At the front of a wound stator, one part must keep twelve coils off the iron, hold their end turns, and set the stator's angle as it drops into the housing. Measure from the stack's front face, z outward.

The twelve teeth, one of them centred at 0°, are 6.5 mm wide, from radius 23 to 33.5 mm. Slot liners, 0.25 mm thick, stand out 3 mm and must be kept from sliding. Holes of 2.0 mm lie at radius 34.8 mm, at 0°, 150° and 210°. The winding needle is 1.6 mm, and the end turns rise 6.2 mm at their inner end and 8.3 mm at the yoke.

The housing gives a 73.2 mm bore up to z 1.9, then 70 mm up to z 11. A 7 mm keyway at 300°, out to radius 36.6 mm, runs 29.5 mm forward and narrows by 1.5° a side. Expect 150 °C, 640 V and epoxy potting. Make 12,000 a year.

Heat, voltage and thin walls call for moulded PPS-GF40. Everything stands on one ring: a 72.6 mm base with 0.3 mm of room in the housing, and a rim 10.5 mm high behind the end turns.

Each tooth gets a saddle 4 mm high. Its top overhangs the liner ends at 3 mm and so traps them. Inner cheeks 7.5 mm high stop the wire from falling into the bore, with 2.4 mm between them for the needle.

Three 2.04 mm pegs press into the 2.0 mm holes, and their uneven spacing allows one position only. A finger 6.2 mm wide and 20 mm long enters the keyway while the stack is still about 18 mm from home. It narrows over its last 6 mm to find the way.

The base has a flat 0.6 mm deep for the gate, so its stub can't touch the housing. The saddles are cored to 1.2 mm walls.

The model, in FreeCAD:

```python
"""Front insulator."""

import FreeCAD as App
import Part
from FreeCAD import Vector
from math import cos, radians, sin, tan


def polar(r, angle):
    return r * cos(radians(angle)), r * sin(radians(angle))


DRAFT = 1.5
CLOCK_ANGLE, CLOCK_WAY_W = 300, 7  # the one keyway that lets the stator go home
TEETH = 12
HALF_PITCH = 180 / TEETH
TOOTH_W = 6.5
YOKE_R = 33.5
PEG_R, PEG_HOLE, PEG_FIT, PEG_L = 34.8, 2, 0.04, 4
PEGS = [polar(PEG_R, a) for a in (0, 150, 210)]  # uneven, so that each insulator goes on one way only
LINER_T = 0.25
LINER_OVER = 3
MOULD_DRAFT = 0.6
BASE_R = 36.3
BASE_T = 1.5
RIM_T = 1.2
FRONT_RIM_H = 10.5
SADDLE_X, SADDLE_H, SADDLE_WALL, CHEEK_T, CHEEK_H, CHEEK_GAP = 23.2, 4, 1.2, 1, 7.5, 2.4
FINGER_X, FINGER_T, FINGER_W, FINGER_L, FINGER_LEAD = 34, 2, CLOCK_WAY_W - 0.8, 20, 6
GATE_FLAT = BASE_R - 0.6  # on the front insulator's base: the gate's stub, 0.5 at most, stays clear of the housing's recess
COIL_X = 25.1

ORIGIN, Z_AXIS = Vector(0, 0, 0), Vector(0, 0, 1)


def turned(points):
    """A solid of revolution from its half section: (radius, z) about Z."""
    section = [Vector(0, r, z) for r, z in points]
    return Part.Face(Part.makePolygon(section + section[:1])).revolve(ORIGIN, Z_AXIS, 360)


def around(shape):
    """One copy of the shape for each tooth."""
    return [shape.rotated(ORIGIN, Z_AXIS, i * 360 / TEETH) for i in range(TEETH)]


def rounded_rectangle(x0, x1, width, r, z):
    """A wire at height z, from x0 to x1 and centred on y = 0."""
    h = width / 2
    c = r * (1 - cos(radians(45)))
    return Part.Wire([edge.toShape() for edge in (
        Part.LineSegment(Vector(x0 + r, -h, z), Vector(x1 - r, -h, z)),
        Part.Arc(Vector(x1 - r, -h, z), Vector(x1 - c, c - h, z), Vector(x1, r - h, z)),
        Part.LineSegment(Vector(x1, r - h, z), Vector(x1, h - r, z)),
        Part.Arc(Vector(x1, h - r, z), Vector(x1 - c, h - c, z), Vector(x1 - r, h, z)),
        Part.LineSegment(Vector(x1 - r, h, z), Vector(x0 + r, h, z)),
        Part.Arc(Vector(x0 + r, h, z), Vector(x0 + c, h - c, z), Vector(x0, h - r, z)),
        Part.LineSegment(Vector(x0, h - r, z), Vector(x0, r - h, z)),
        Part.Arc(Vector(x0, r - h, z), Vector(x0 + c, c - h, z), Vector(x0 + r, -h, z)),
    )])


def tooth_half(x, gap):
    """Half the width at x of what stands on a tooth and leaves this gap to its neighbour."""
    return x * tan(radians(HALF_PITCH)) - gap / 2 / cos(radians(HALF_PITCH))


def cheek_outline(z, inset):
    x0, x1, gap = COIL_X - CHEEK_T + inset, COIL_X - inset, CHEEK_GAP + 2 * inset
    points = [Vector(x, side * tooth_half(x, gap), z) for x, side in ((x0, -1), (x1, -1), (x1, 1), (x0, 1))]
    return Part.makePolygon(points + points[:1])


def insulator_body(rim_h):
    """A base on the yoke, a rim behind the end turns, and on each tooth a saddle and an inner cheek; z = 0 on the stack."""
    lean, rim = tan(radians(MOULD_DRAFT)), YOKE_R + RIM_T

    # Its top overhangs the liners' ends, and holds them in the slots
    inner, outer, r = TOOTH_W / 2, TOOTH_W / 2 + LINER_T, SADDLE_H - LINER_OVER
    c = r * (1 - cos(radians(45)))

    def at(y, z):
        return Vector(SADDLE_X, y, z)

    section = Part.Wire([
        Part.makePolygon([at(-outer, LINER_OVER), at(-inner, LINER_OVER), at(-inner, 0),
                          at(inner, 0), at(inner, LINER_OVER), at(outer, LINER_OVER)]),
        Part.Arc(at(outer, LINER_OVER), at(outer - c, SADDLE_H - c), at(outer - r, SADDLE_H)).toShape(),
        Part.LineSegment(at(outer - r, SADDLE_H), at(r - outer, SADDLE_H)).toShape(),
        Part.Arc(at(r - outer, SADDLE_H), at(c - outer, SADDLE_H - c), at(-outer, LINER_OVER)).toShape(),
    ])
    saddle = Part.Face(section).extrude(Vector(YOKE_R + RIM_T / 2 - SADDLE_X, 0, 0))
    cheek = Part.makeLoft([cheek_outline(LINER_OVER, 0),
                           cheek_outline(CHEEK_H, lean * (CHEEK_H - LINER_OVER))], True, True)
    saddle = saddle.fuse(cheek).removeSplitter()

    body = turned([(YOKE_R, 0), (BASE_R, 0), (BASE_R, BASE_T), (rim, BASE_T), (rim - lean * (rim_h - BASE_T), rim_h),
                   (YOKE_R + lean * (rim_h - LINER_OVER), rim_h), (YOKE_R, LINER_OVER)])
    return body.multiFuse(around(saddle)).removeSplitter()


def front_insulator_body():
    """Its finger finds the housing's keyway well before the stack reaches its ledge."""
    lean = tan(radians(DRAFT))
    sections = []
    for z, width in ((0, FINGER_W), (FINGER_L - FINGER_LEAD, FINGER_W), (FINGER_L, FINGER_W / 2)):
        x = FINGER_X + lean * z / 2
        sections.append(rounded_rectangle(x, x + FINGER_T - 1.5 * lean * z, width - 2 * lean * z, 0.5, z))
    finger = Part.makeLoft(sections, True, True)

    body = insulator_body(FRONT_RIM_H)
    body = body.cut(Part.makeBox(2 * BASE_R, BASE_R, FRONT_RIM_H + 2, Vector(-BASE_R, GATE_FLAT, -1)))
    return body.fuse(finger.rotated(ORIGIN, Z_AXIS, CLOCK_ANGLE)).removeSplitter()


body = front_insulator_body()

r = (PEG_HOLE + PEG_FIT) / 2
peg = turned([(0, 0), (0, -PEG_L), (r - 0.3, -PEG_L), (r, 1 - PEG_L), (r, 0)])
insulator = body.multiFuse([peg.translated(Vector(x, y, 0)) for x, y in PEGS]).removeSplitter()

x0, x1, width = SADDLE_X + SADDLE_WALL, YOKE_R - SADDLE_WALL, TOOTH_W - 2 * SADDLE_WALL
depth = SADDLE_H - SADDLE_WALL
inset = depth * tan(radians(DRAFT))
pocket = Part.makeLoft([rounded_rectangle(x0, x1, width, 0.5, 0),
                        rounded_rectangle(x0 + inset, x1 - inset, width - 2 * inset, 0.5 - inset, depth)], True, True)
insulator = insulator.cut(around(pocket))

result = insulator
Part.show(result)
```
